Two upright members join the halves of a motorcycle carrier's track to the 50 mm square tube that runs beneath it; design one of them. Take the tube's underside and centreline as datum. The track's rails lie against the member's inner face, crossing the tube at right angles, and are held by four M10 bolts 75 mm up, at 27.5 and 82.5 mm either side of the centreline. Two floor bars, 25 wide and 8 thick, butt against the same face, centred 75 mm either side with their tops at 50 mm, and are welded there. The rails are already seated on tube and bars, so the bolts have to find their holes after welding and coating. The wheels' weight tries to open the joint at the top with up to 1,200 N m on each member. It works outdoors in road salt; 8,000 a year.

A flat plate does the whole job, so I laser cut it from 5 mm S235, weld it on and powder coat it. A 51 mm notch drops over the tube with 1 mm of play and leaves legs down to 12 mm above the tube's underside, which gives about 30 mm of weld on each side.

Above the tube the plate is 100 mm deep. Its section modulus there is 5 x 100² / 6 = 8,300 mm³, so 1,200 N m gives 144 MPa against a yield of 235. The plate is 205 mm wide, which leaves 14.5 mm of steel outside the outer holes. The lower edge slopes up towards the sides but stays below the floor bars, so their ends land fully on plate.

The holes are 11 mm for M10, because a seated rail cannot move down to meet a hole that welding or coating has shifted. The lower and shoulder corners are eased by 2.5 mm.

The model, in CadQuery:

```python
"""Cheek."""

import cadquery as cq

PLATE = 5
CORNER = 2.5  # eased corners of the plates
RAIL_H = 50
M10_HOLE = 11
TUBE = 50
DECK = TUBE  # the track lies on top of the tube
RAIL_MID = DECK + RAIL_H / 2
JOINT_PITCH = 55
JOINT_YS = [(k - 1.5) * JOINT_PITCH for k in range(4)]
CHEEK_W, CHEEK_SHOULDER, CHEEK_TOP, CROWN = 205, 140, 150, 50
CHEEK_HIP, CHEEK_TOE, CHEEK_TOE_W, NOTCH_PLAY = 45, 12, 70, 1
STRAP_BEND = 30

notch = (TUBE + NOTCH_PLAY) / 2
side = [(notch, TUBE), (notch, CHEEK_TOE), (CHEEK_TOE_W / 2, CHEEK_TOE), (CHEEK_W / 2, CHEEK_HIP),
        (CHEEK_W / 2, CHEEK_SHOULDER), (CROWN / 2, CHEEK_TOP)]
cheek = (
    cq.Workplane("XY")
    .polyline(side + [(-x, y) for x, y in reversed(side)])
    .close()
    .extrude(PLATE)
)
cheek = cheek.edges("|Z").edges("not >Y").fillet(CORNER)
cheek = cheek.edges("|Z").edges(">Y").fillet(STRAP_BEND)
cheek = (
    cheek.faces(">Z")
    .workplane(origin=(0, 0, 0))
    .pushPoints([(y, RAIL_MID) for y in JOINT_YS])
    .hole(M10_HOLE)  # room for the coat and the welded seat under the rails
)

result = cheek
```
